- Closes a servo motor's rear, holds its tail bearing, and leads the wires up to a connector box.
- Datum: the motor housing's rear face, 155 wide, bored 135.25, with M6 threads at (±68, ±30).
- Bearing 52 outside, from 8 to 23, with 0.2 of end play. It carries about 25 N. A 12 mm shaft tail goes on to 51.
- Winding leads leave the housing 52 above the axis and need room to turn upward.
- Encoder board: 68 in diameter, on three 25 mm standoffs (M3, on a 60 circle), its front at 54.
- Rear cap: spigot 75.9 x 2, four M4 screws on an 86 circle, seated at 47.
- Connector box: 47 x 66, on a flat 75 above the axis, with four M4 screws and an M4 earth screw.
- 30 pieces a year.

One block does three jobs, one behind the other. It is milled from 6061, 47 thick and 150 across. The corners are cut off and their edges rounded, which leaves a flat 63.5 wide on top for the box; the box reaches 1.2 past it on each side, over the rounded edges.

A spigot of 135.15 x 4 centres it in the housing. The bearing's seat is cut in the same setting, and is 0.2 deeper than the bearing needs. Around the seat's 70 mm boss runs a ring-shaped room, 120 outside and 20 deep, where the winding leads turn. A 14 mm hole takes them up to the box.

On the rear side is a room 76 wide, with its floor at 29; the 25 mm standoffs put the board at 54. Its leads go up through a separate 10 mm hole, away from the power leads. The four M6 screws sit in deep counterbores with 11 mm under the heads, so ordinary 25 mm screws do.

The model, in FreeCAD:

```python
"""Rear shield."""

import math
import FreeCAD as App
import Part
from FreeCAD import Vector

PITCH = {3: 0.5, 4: 0.7, 5: 0.8, 6: 1, 8: 1.25, 10: 1.5, 12: 1.75, 16: 2, 20: 2.5}
TAP_DRILL = {3: 2.5, 4: 3.3, 5: 4.2, 6: 5, 8: 6.8, 10: 8.5, 12: 10.2, 20: 17.5}
CLEARANCE = {3: 3.4, 4: 4.5, 5: 5.5, 6: 6.6, 8: 9, 10: 11, 12: 13.5, 16: 18, 20: 22}
COUNTERBORE = {3: 6.5, 4: 8, 5: 9, 6: 11, 8: 14.5, 10: 17}
RUN_OUT = 3  # pitches of drilled hole under a blind thread
POINT = 140  # drill point
LEAD_IN = 0.5
SLIP = 0.1  # off a spigot, H8/f7
SNUG = 0.005
FLOAT = 0.2  # end play of a shaft between its bearings
TAIL_BEARING = (25, 52, 15)  # 6205
TAIL_SEAT_D = TAIL_BEARING[1] - SNUG
FRONT_L = 18
REAR_L = 47
BARREL_R = 3
STATOR_D = 135
STATOR_SEAT_D = STATOR_D + 0.25  # a glue film thick enough to follow the warm housing
SHIELD_SPIGOT = 4
SHIELD_SCREWS = [(x, y) for x in (-68, 68) for y in (-30, 30)]
SHIELD_SINK = 7
REAR_W, REAR_FLAT = 150, 33
LEAD_ROOM_D, TAIL_BOSS_D, LEAD_ROOM_DEPTH, TAIL_BEARING_Z, TAIL_THROAT_D = 120, 70, 20, 8, 40
ENCODER_ROOM_D = 76
ENCODER_FLOOR = 29
STANDOFF_THREAD = 7
POWER_HOLE, SIGNAL_HOLE = (14, 12), (10, 36)  # diameter, place
BOARD_CIRCLE = 60
CAP_CIRCLE = 86
CAP_THREAD = 11
BOX_SCREWS, BOX_THREAD = [(x, y) for x in (-17, 17) for y in (-27, 27)], 10
EARTH_AT = (0, -13)


def ring_of(diameter, count, start=0):
    return [(diameter / 2 * math.cos(a), diameter / 2 * math.sin(a)) for a in (math.radians(start + 360 * k / count) for k in range(count))]


BOARD_SCREWS = ring_of(BOARD_CIRCLE, 3, 30)
CAP_SCREWS = ring_of(CAP_CIRCLE, 4, 45)


def revolved(corners):
    """A round solid from the (diameter, z) points of its outline."""
    points = [Vector(d / 2, 0, z) for d, z in corners]
    section = Part.Face(Part.makePolygon(points + points[:1]))
    return section.revolve(Vector(0, 0, 0), Vector(0, 0, 1), 360)


def bore(*corners):
    """A stepped bore, whose outline begins and ends in the faces that it opens."""
    return revolved([(0, corners[0][1]), *corners, (0, corners[-1][1])])


def mouth(d, z, way):
    """The corners of a lead-in at z, for a bore that runs on toward way."""
    return [(d + 2 * LEAD_IN, z), (d, z + way * LEAD_IN)][::way]


def spigot(d, z, length):
    end = z + length
    return revolved([(0, z), (d, z), (d, end - math.copysign(LEAD_IN, length)), (d - 2 * LEAD_IN, end), (0, end)])


def ring_groove(inner, outer, z, width):
    return revolved([(inner, z), (outer, z), (outer, z + width), (inner, z + width)])


def facing(normal, points):
    """Places whose z points along the normal."""
    return [(Vector(*p), Vector(*normal)) for p in points]


def on_top(points, z):
    return facing((0, 0, 1), [(x, y, z) for x, y in points])


def holes(places, d, depth):
    return [Part.makeCylinder(d / 2, depth, p, normal * -1) for p, normal in places]


def drilled(places, d, depth):
    """Blind holes that end in the drill's point."""
    tip = d / 2 / math.tan(math.radians(POINT / 2))
    points = [Part.makeCone(d / 2, 0, tip, p - normal * depth, normal * -1) for p, normal in places]
    return holes(places, d, depth) + points


def tapped(places, size, depth):
    return drilled(places, TAP_DRILL[size], depth + RUN_OUT * PITCH[size]) + holes(places, size, depth)


def counterbored(places, size, sink, depth):
    return holes(places, CLEARANCE[size], depth) + holes(places, COUNTERBORE[size], sink)


REAR_OUTLINE = [(REAR_W / 2, -REAR_FLAT), (REAR_W / 2, REAR_FLAT), (REAR_FLAT, REAR_W / 2), (-REAR_FLAT, REAR_W / 2), (-REAR_W / 2, REAR_FLAT), (-REAR_W / 2, -REAR_FLAT), (-REAR_FLAT, -REAR_W / 2), (REAR_FLAT, -REAR_W / 2)]
TAIL_SEAT = TAIL_BEARING_Z + TAIL_BEARING[2] + FLOAT
BOX_HOLES = [(y, REAR_W / 2, REAR_L / 2 + x) for x, y in (*BOX_SCREWS, EARTH_AT)]

outline = Part.makePolygon([Vector(x, y, 0) for x, y in REAR_OUTLINE + REAR_OUTLINE[:1]])
shield = Part.Face(outline).extrude(Vector(0, 0, REAR_L))
shield = shield.makeFillet(BARREL_R, [e for e in shield.Edges if e.BoundBox.ZLength > REAR_L / 2])
shield = shield.fuse(spigot(STATOR_SEAT_D - SLIP, 0, -SHIELD_SPIGOT)).removeSplitter()

cuts = [
    ring_groove(TAIL_BOSS_D, LEAD_ROOM_D, -SHIELD_SPIGOT, SHIELD_SPIGOT + LEAD_ROOM_DEPTH),
    bore(*mouth(TAIL_SEAT_D, -SHIELD_SPIGOT, 1), (TAIL_SEAT_D, TAIL_SEAT), (TAIL_THROAT_D, TAIL_SEAT), (TAIL_THROAT_D, ENCODER_FLOOR), (ENCODER_ROOM_D, ENCODER_FLOOR), *mouth(ENCODER_ROOM_D, REAR_L, -1)),
]
cuts += counterbored(on_top(SHIELD_SCREWS, REAR_L), 6, REAR_L - FRONT_L + SHIELD_SINK, REAR_L)
cuts += tapped(on_top(BOARD_SCREWS, ENCODER_FLOOR), 3, STANDOFF_THREAD)
cuts += tapped(on_top(CAP_SCREWS, REAR_L), 4, CAP_THREAD)
cuts += tapped(facing((0, 1, 0), BOX_HOLES), 4, BOX_THREAD)
for (d, z), room in ((POWER_HOLE, LEAD_ROOM_D), (SIGNAL_HOLE, ENCODER_ROOM_D)):
    cuts += holes(facing((0, 1, 0), [(0, REAR_W / 2, z)]), d, (REAR_W - room) / 2 + 2)

for tool in cuts:
    shield = shield.cut(tool)

result = shield.removeSplitter()
Part.show(result)
```
